A drone's battery hatch is a thin plastic shell that customers press shut by hand, so it needs a stiffener across its front part. At that station the shell is about 200 mm wide inside at its lower edge and rises 74 mm to the ridge. A 3 mm plywood spine, 13 mm deep, runs lengthwise under the ridge and must cross the stiffener. When shut, the hatch rests on a rim in the fuselage, 3 mm thick and 11 mm wide, level with the lower edge, and has to find its place sideways there. Battery packs below reach 65 mm to each side and 6 mm above that edge. Allow for a hand pushing 50 N on the ridge; 150 a year.

An arch under the shell does this without touching the packs. It is laser-cut from 3 mm plywood and about 17 mm deep all along, with its outer edge following the shell and 0.1 mm left for glue at its front face. The shell widens toward the rear, so at the rear face the gap grows to about 0.8 mm at the ridge, and the glue must be one that fills it.

At the ridge a notch 3.2 mm wide and 6.8 mm deep takes the spine, which is notched from below in turn, so the two lock at right angles. About 10.7 mm of depth remains there. Even as a straight beam over 200 mm, 50 N would give 2,500 / (3 x 10.7² / 6) = 44 MPa, near plywood's limit; the arch and the bonded shell bring that down.

The feet stand on the rim. Inside it, two toes reach 6 mm further down, about 0.7 mm clear of the rim's inner edge, and taper by 1 mm. They guide the hatch as it closes and stop it sliding sideways.

The part in build123d (millimetres):

```python
"""Front hoop, drawn flat: x across the fuselage (the pod) from its middle, y up from the ground. The hatch's lower edge is at y = 341.8."""

from bisect import bisect
from functools import cache
from itertools import accumulate
from math import atan2, cos, hypot, pi, radians, sin, sqrt, tan
from build123d import *

GLUE, HALF_SEAM = 0.1, 0.075  # bond line, and half of the one between two formed halves
PLAY = 0.2
PLY = 3
POD_WALL = 1.5
CROWN = tan(radians(3))  # draft on top and belly of the side-pulled halves
NOSE_Y, NOSE_Z, NOSE_SEAM, POD_END, POD_END_R, NECK_Z = -615, 302, -603, 485, 22, 410
POD = [(NOSE_Y, 0, NOSE_Z, NOSE_Z, NOSE_Z, 2, 2, 0), (NOSE_SEAM, 32, 270, 334, NOSE_Z, 2, 2, 0), (-535, 79, 227, 380, 302, 2.2, 2.2, 0),
       (-450, 102, 211, 413, 303, 2.3, 2.4, 0), (-350, 114, 204, 430, 306, 2.4, 2.6, 0), (-250, 118, 202, 434, 309, 2.4, 2.7, 0),
       (-150, 118, 202, 431, 311, 2.35, 2.9, 2), (-80, 117, 202, 431, 312, 2.3, 3.6, 9), (-35, 116, 202, 436, 312, 2.3, 5.5, 22),
       (0, 115, 202, 447, 312, 2.3, 9, 28), (30, 114, 202, 460, 312, 2.3, 12, 27), (62, 114, 202, 468, 312, 2.3, 13, 27),
       (110, 113, 202, 471, 312, 2.3, 13, 26), (280, 108, 202, 441, 312, 2.5, 9, 22), (360, 98, 226, 432, 328, 2.7, 6, 15),
       (430, 85, 272, 432, 352, 3, 3.8, 6), (POD_END + 5, 75, 300, 432, 368, 3.2, 3.2, 0)]
HATCH_FRONT = -531
HATCH_Z = 333
HATCH_RISE = 5
HOOPS = (-430, -250, -125)
COAMING = 11


def spread(a, b, count):
    return [a + (b - a) * k / (count - 1) for k in range(count)]


def curve(points):
    return Edge.make_spline([Vector(p) for p in points], parameters=list(range(len(points))))


def loop(*runs):
    """A closed wire. A list is a smooth curve, anything else a corner; straight lines join them."""
    ends = [(Vector(r[0]), Vector(r[-1])) if isinstance(r, list) else (Vector(r), Vector(r)) for r in runs]
    edges = []
    for run, (_, a), (b, _) in zip(runs, ends, ends[1:] + ends[:1]):
        if isinstance(run, list):
            edges.append(curve(run))
        if (a - b).length > 1e-6:
            edges.append(Edge.make_line(a, b))
    return Wire(edges)


def outline(*runs):
    face = Face(loop(*runs))
    return face if face.normal_at().Z > 0 else -face


def rect(x0, x1, y0, y1, radius=0.0):
    face = outline((x0, y0), (x1, y0), (x1, y1), (x0, y1))
    return face.fillet_2d(radius, face.vertices()) if radius else face


def flipped(points):
    return [(-x, y) for x, y in reversed(points)]


def between(points, value, key=0):
    """The other coordinate of a polyline where coordinate key first has this value."""
    for a, b in zip(points, points[1:]):
        if min(a[key], b[key]) <= value <= max(a[key], b[key]) and a[key] != b[key]:
            return a[1 - key] + (b[1 - key] - a[1 - key]) * (value - a[key]) / (b[key] - a[key])
    raise ValueError(f"{value} lies outside the curve")


def faired(rows, at, scale=lambda v: v):
    """The row at a station, on curves that pass through the given rows and never overshoot them."""
    keys = [scale(r[0]) for r in rows]
    k = min(max(bisect(keys, scale(at)) - 1, 0), len(rows) - 2)
    h = keys[k + 1] - keys[k]
    t = (scale(at) - keys[k]) / h

    def slope(i, c):
        p, q = ((rows[j + 1][c] - rows[j][c]) / (keys[j + 1] - keys[j]) for j in (max(i - 1, 0), min(i, len(rows) - 2)))
        return 2 * p * q / (p + q) if p * q > 0 else 0

    return [(1 + 2 * t) * (1 - t) ** 2 * rows[k][c] + t * (1 - t) ** 2 * h * slope(k, c)
            + t * t * (3 - 2 * t) * rows[k + 1][c] + t * t * (t - 1) * h * slope(k + 1, c) for c in range(1, len(rows[0]))]


def pod_row(y):
    a, belly, top, *rest = faired(POD, y, lambda v: sqrt(v - NOSE_Y))
    edge = POD_END_R - sqrt(POD_END_R ** 2 - max(y - (POD_END - 17), 0) ** 2)
    return a - edge, belly + edge, top - edge, *rest


@cache
def hull(row, y):
    """The outside of a pod half, finely, from the belly to the top: (x, z)."""
    a, belly, top, mid, n_low, n_top, lean = row(y)
    points = []
    for k in range(-80, 81):
        turn, high, n = abs(k) * pi / 160, *((top - mid, n_top) if k > 0 else (belly - mid, n_low))
        reach = (cos(turn) ** n + sin(turn) ** n) ** (-1 / n)
        rise = reach * sin(turn)
        neck = min(max(rise * high / (NECK_Z - mid), 0), 1)
        x = (a - lean * neck * neck * (3 - 2 * neck)) * reach * cos(turn)
        points.append((x, mid + rise * (high - CROWN * x * abs(rise) * (1 if k > 0 else -1))))
    return points


@cache
def contour(row, y, inset=0.0, thick=0.0, count=0):
    """That half section, inset square to the surface. thick: of a plate that must fit there. count: so many points, closer in the corners."""
    here, fore, aft = (hull(row, y + d) for d in (0, -0.25, 0.25))
    points, weights, last = [], [], None
    for k, (x, z) in enumerate(here):
        (x0, z0), (x1, z1) = here[max(k - 1, 0)], here[min(k + 1, len(here) - 1)]
        way = atan2(z1 - z0, x1 - x0)
        nx, nz = sin(way), -cos(way)
        slope = 2 * ((aft[k][0] - fore[k][0]) * nx + (aft[k][1] - fore[k][1]) * nz)
        depth = inset * hypot(1, slope) + abs(slope) * thick / 2
        points.append((x - depth * nx + HALF_SEAM if 0 < k < len(here) - 1 else HALF_SEAM, z - depth * nz))
        weights.append(hypot(x - here[k - 1][0], z - here[k - 1][1]) + 0.25 * row(y)[0] * abs(way - last) if k else 0)
        last = way
    if not count:
        return points
    run = list(accumulate(weights))
    return [tuple(between([(s, p[c]) for s, p in zip(run, points)], min(at, run[-1])) for c in (0, 1)) for at in spread(0, run[-1], count)]


def ring(row, y, inset, thick=0.0, count=21, z0=0.0):
    """The whole section, as two curves from belly to top and back."""
    side = [(x, z - z0) for x, z in contour(row, y, inset, thick, count)]
    side = [(0, side[0][1]), *side[1:-1], (0, side[-1][1])]
    return side, flipped(side)


def hatch_level(y):
    return HATCH_Z + (y - HATCH_FRONT) * tan(radians(HATCH_RISE))


def plate(thick, shapes, cuts=(), keep=None):
    """A flat piece about z = 0: the shapes, within keep, less the cuts."""
    with BuildPart() as part:
        with BuildSketch():
            add(shapes)
            if keep:
                add(keep, mode=Mode.INTERSECT)
            if cuts:
                add(list(cuts), mode=Mode.SUBTRACT)
        extrude(amount=thick / 2, both=True)
    return part.part


def pod_ring(y, thick, inset=POD_WALL + GLUE):
    return outline(*ring(pod_row, y, inset, thick, 27))


def rim_half(y):
    """Half the pod's inside width at the hatch's lower edge."""
    return between(contour(pod_row, y, POD_WALL + 1.5 * GLUE), hatch_level(y), 1)


def roof(y):
    return contour(pod_row, y, POD_WALL + 2 * GLUE)[-1][1]


y = HOOPS[0]

foot, toe = hatch_level(y + PLY / 2) + GLUE, min(rim_half(y - PLY), rim_half(y + PLY)) - COAMING - 0.5
keep = outline((-150, foot), (-toe, foot), (1 - toe, foot - 6), (toe - 1, foot - 6), (toe, foot), (150, foot), (150, 500), (-150, 500))

result = plate(PLY, pod_ring(y, PLY), [pod_ring(y, 0, 19), rect(-(PLY + PLAY) / 2, (PLY + PLAY) / 2, roof(y) - 7, 500)], keep)
```
